I need the inner track for the ball race of a hand-turned objective turret on an optical profiler. Twenty 3 mm steel balls run on a circle of 43 mm radius, in a groove 4 mm square. Half the groove is cut in an aluminium dish above, half in a brass nosepiece below, with a 1.2 mm gap between them. Both metals are too soft to run on.

Your part lies in the groove's inner corner: wall at radius 41 mm, floor 2 mm from the plane of the ball centres. A separate track fills the outer corner. The same part serves in dish and nosepiece, so we need 240 a year.

A spring presses the halves together with 50 N. If the height drive fails to stop, 133 N more acts along the turret axis, 27.5 mm off centre, and 54 N across it. The worst ball then carries (50 + 133) / 20 + 2 x 133 x 27.5 / (20 x 43) = 18 N along the axis and 2 x 54 / 20 = 5 N across it. Leave aside a crash of the stage into an objective. The race is oiled and works at 10–35 °C.

A 3 mm ball touches soft metal almost at a point and would dent it, so the track has to be hard while dish and nosepiece stay easy to machine. I use 100Cr6 wire, rolled to a hoop, hardened and then ground.

The wire is 1.2 mm thick. In the corner of the groove, a wire of 1.1 mm would only just touch the ball; 1.2 mm leaves 0.13 mm to grind away. What remains is a hollow track about 0.65 mm wide with a radius of 1.51 mm, 0.01 mm more than the ball's. The ball therefore bears on a patch that follows its own curve, not on a round wire.

The hoop's centre line has a radius of 41.6 mm, which puts its inside on the groove's 41 mm wall and its back on the floor. Both surfaces support it all round, and the balls hold it in the corner. It ends 0.2 mm inside the mouth of the groove, clear of the opposite half.

A closed ring couldn't adapt to the groove's wall, and a rolled wire has two ends anyway. So the hoop has one square-cut butt joint, 0.05 to 0.1 mm open when seated; the model shows it 0.075 mm open. At 10 °C the aluminium closes it by only 0.03 mm. At 35 °C it opens it to 0.145 mm at most, and a ball sinks less than 0.002 mm into it.

The model, in CadQuery:

```python
"""Inner race wire, as it lies in the dish. z = 0 is the middle of the wire; the ball centres lie 1.4 mm below it."""

import cadquery as cq

RACE_R = 43
RACE_W, RACE_WIRE, RACEWAY_R = 4, 1.2, 1.51  # the balls run on four hardened and ground wires in the corners of a square groove
RACE_JOINT = 0.075  # the hoop's butt joint, 0.05 to 0.1 open when seated
RACE_CORNER = (RACE_W - RACE_WIRE) / 2
radius = RACE_R - RACE_CORNER

raceway = cq.Solid.makeTorus(RACE_R, RACEWAY_R, cq.Vector(0, 0, -RACE_CORNER), cq.Vector(0, 0, 1))
joint = cq.Solid.makeBox(RACE_JOINT, 2 * RACE_WIRE, 2 * RACE_WIRE, cq.Vector(-RACE_JOINT / 2, radius - RACE_WIRE, -RACE_WIRE))
hoop = cq.Workplane(obj=cq.Solid.makeTorus(radius, RACE_WIRE / 2)).cut(raceway).cut(joint)

result = hoop
```
